Each of the two shoulder joints of a robot arm has a cast barrel, 148 mm outside and 138 inside, whose open end is closed by a printed plastic cap over the drive electronics. When the cap is home, its flat ledge stands 2 mm from the barrel's end face, and only three M3 screws on a 78 mm circle pull it down. Chips and coolant splash must stay out (IP54), the cap comes off for service, the seal should not fall away when it does, and with 100 arms a year 200 seals are needed.

The screws are few and sit well inside the rim, and the cap is plastic, so the seal has to close with little force. Solid rubber squeezed by a third needs about 1 MPa; on this ring's 2,250 mm2 that is over 2 kN, which would bow the cap. Closed-cell foam yields far more easily and evens out the printed surface.

The ring is 3 mm thick. In the 2 mm gap it is squeezed by a third, which leaves some reserve where the cap lies unevenly.

It covers the barrel's whole end face, 138 to 148, so its 5 mm width is as broad as the metal allows and nothing hangs into the joint. One stroke of a simple steel-rule die cuts it from sheet. Glued to the barrel, it stays put when the cap is taken off.

The part in CadQuery (millimetres):

```python
"""Shoulder gasket."""

import cadquery as cq

GASKET_T = 3
d = 148
wall = 5

result = (
    cq.Workplane("XY")
    .workplane(offset=-GASKET_T / 2)
    .circle(d / 2)
    .circle(d / 2 - wall)
    .extrude(GASKET_T)
)
```
